- Face of a tachometer, 0 to 6,000 rpm, with a window for an hour counter. Origin: pointer axis at the dial's front face, y up.
- Pointer: tip 27.5 mm from the axis, zero at 225 degrees, full scale 270 degrees clockwise. Its 3.4 mm collet passes through the dial.
- Number drums: a row from x = -14.7 to 13.4, 14.8 mm in diameter, axis at y = -25.4 and 9.4 behind the face. Ten digits a turn.
- Pointer stop at (-12.1, -16.9), with a 1.6 mm stem to be riveted.
- Two 2.2 mm screws at (±21, -25.4) hold the dial on pads.
- A mask of 69 mm bore lies in front. The case is 80.4 mm inside, and lamplight must pass round the dial's edge.
- Dry, -20 to +85 °C.
- 3,000 a year.

The dial carries almost no load, but must stay flat and take a crisp scale. Aluminium 5052 sheet, 0.91 mm thick, is cut and engraved in one laser set-up, so holes and scale agree; then it is painted. The grooves are 0.3 mm deep, which leaves 0.61 mm of metal.

At 75 mm across, the dial reaches 3 mm behind the mask and leaves a 2.7 mm ring for the light. Thirteen ticks, 22.5 degrees apart, mark each 500 rpm across four arcs. The outermost ends at 27.25 mm, just inside the pointer's tip.

One digit takes 36 degrees of a drum, a chord of 4.6 mm. The 5.6 mm window shows it whole with 0.5 mm above and below. The centre hole of 5 mm clears the collet by 0.8 mm. The screw holes are 2.6 mm, so the dial can be lined up before tightening.

The part in FreeCAD (millimetres):

```python
"""Dial."""

import FreeCAD as App
import Part
from FreeCAD import Vector

DIAL_D, DIAL_T, DIAL_BORE = 75, 0.91, 5
SCALE_RADII, LINE_W, LINE_DEPTH = (22.2, 23.4, 25.8, 27), 0.5, 0.3
ZERO, SWEEP, TICKS = 225, 270, 13
WINDOW_X, COUNTER_Y, WINDOW_W, WINDOW_H, WINDOW_R = -0.9, -25.4, 28.5, 5.6, 0.7
DIAL_SCREWS = [(-21, COUNTER_Y), (21, COUNTER_Y)]
SMALL_CLEAR = 2.6
STOP_AT = (-12.1, -16.9)
STOP_CLEAR = 1.9

ORIGIN, Z = Vector(0, 0, 0), Vector(0, 0, 1)

inner, outer = SCALE_RADII[0] - LINE_W / 2, SCALE_RADII[-1] + LINE_W / 2

window = Part.makeBox(
    WINDOW_W,
    WINDOW_H,
    DIAL_T,
    Vector(WINDOW_X - WINDOW_W / 2, COUNTER_Y - WINDOW_H / 2, -DIAL_T),
)
upright = [e for e in window.Edges if abs(e.tangentAt(e.FirstParameter).z) > 0.9]
window = window.makeFillet(WINDOW_R, upright)

holes = [Part.makeCylinder(DIAL_BORE / 2, DIAL_T, Vector(0, 0, -DIAL_T))]
for x, y in DIAL_SCREWS:
    holes.append(Part.makeCylinder(SMALL_CLEAR / 2, DIAL_T, Vector(x, y, -DIAL_T)))
holes.append(Part.makeCylinder(STOP_CLEAR / 2, DIAL_T, Vector(*STOP_AT, -DIAL_T)))

dial = Part.makeCylinder(DIAL_D / 2, DIAL_T, Vector(0, 0, -DIAL_T))
dial = dial.cut(holes + [window])

# the scale: four arcs, and a tick each 500 rpm
base = Vector(0, 0, -LINE_DEPTH)
arcs = []
for radius in SCALE_RADII:
    arc = Part.makeCylinder(radius + LINE_W / 2, LINE_DEPTH, base, Z, SWEEP)
    arc = arc.cut(Part.makeCylinder(radius - LINE_W / 2, LINE_DEPTH, base))
    arcs.append(arc.rotated(ORIGIN, Z, ZERO - SWEEP))

tick_length = outer - inner - 0.1
tick = Part.makeBox(
    tick_length,
    LINE_W,
    LINE_DEPTH,
    Vector((inner + outer - tick_length) / 2, -LINE_W / 2, -LINE_DEPTH),
)
ticks = [
    tick.rotated(ORIGIN, Z, ZERO - i * SWEEP / (TICKS - 1)) for i in range(TICKS)
]
scale = arcs[0].multiFuse(arcs[1:] + ticks).removeSplitter()

result = dial.cut(scale).removeSplitter()
Part.show(result)
```
